Two ropes balance a lift door, and each turns a corner near the top of a door jamb. We need the wheel for that corner.

It runs on a steel shoulder screw, 8 mm in diameter, whose 20 mm shoulder stands out from the jamb's face and ends in a 13 mm head. The 2 mm rope runs in a plane 13.7 mm from that face. It comes up vertically 20 mm in front of the screw's axis and leaves nearly level, 20 mm above it.

Space is short: the rear edge of the door's slide is 24.5 mm in front of the axis, and a frame tube is 32 mm above it.

The rope normally pulls with 67 N, or 139 N if the other one parts. The door travels 520 mm and must move by hand with 25 N in all, so keep friction low. It works in a clean, dry enclosure at 10 to 40 °C, in sight of a UV-C lamp. Quantity: 80 a year.

At about four turns per door stroke, 520 / (2π x 20) = 4.1, a ball bearing isn't needed. I turn the wheel from acetal, which runs on the steel shoulder without grease. It must be a black, UV-stabilised grade: UV-C makes plain white acetal chalk and crack, while carbon black keeps the harm to the skin. Look at the rims for cracks whenever the lamp is changed.

The groove's root is 38 mm in diameter, so the middle of the 2 mm rope runs at the 20 mm radius asked. The rim is 46 mm. That makes the groove 4 mm deep, twice the rope, and still leaves 1.5 mm to the slide. The groove is 2.5 mm wide, which guides the rope with 0.25 mm at each side.

The body fills the shoulder's length, 19.6 of 20 mm, so it needs no spacers. The groove lies off its middle, but well inside the long bore, so the rope doesn't tip the wheel.

With one rope parted, the bore sees 1.41 x 139 / (8 x 19.6) = 1.25 MPa on average, which is low for acetal. In normal use, at a friction of 0.2, each wheel costs 0.2 x 95 x 4 / 20 = 3.8 N at the rope.

The part in OpenSCAD (millimetres):

```openscad
// Pulley.

$fn = 96;

BALL_BEARING_SLIDE_DEEP = 12.7;  // thickness of the door's slide, from jamb to door
SLIDE_DEEP = BALL_BEARING_SLIDE_DEEP;
STILE_T = 2;
CABLE_D = 2;
PITCH_R = 20;

ROOT_R = PITCH_R - CABLE_D / 2;
RIM_R = PITCH_R + 3;
GROOVE_Z = SLIDE_DEEP + STILE_T / 2;

eps = 0.1;

function about(middle, span) = [middle - span / 2, middle + span / 2];

module rod(d, z) {
    translate([0, 0, z[0]])
        cylinder(d = d, h = z[1] - z[0]);
}

module groove() {
    difference() {
        rod(2 * (RIM_R + eps), about(GROOVE_Z, 2.5));
        rod(2 * ROOT_R, about(GROOVE_Z, 2.5 + 2 * eps));
    }
}

difference() {
    rod(2 * RIM_R, [0.2, 19.8]);
    groove();
    rod(2 * 4.05, [0.2 - eps, 19.8 + eps]);
}
```
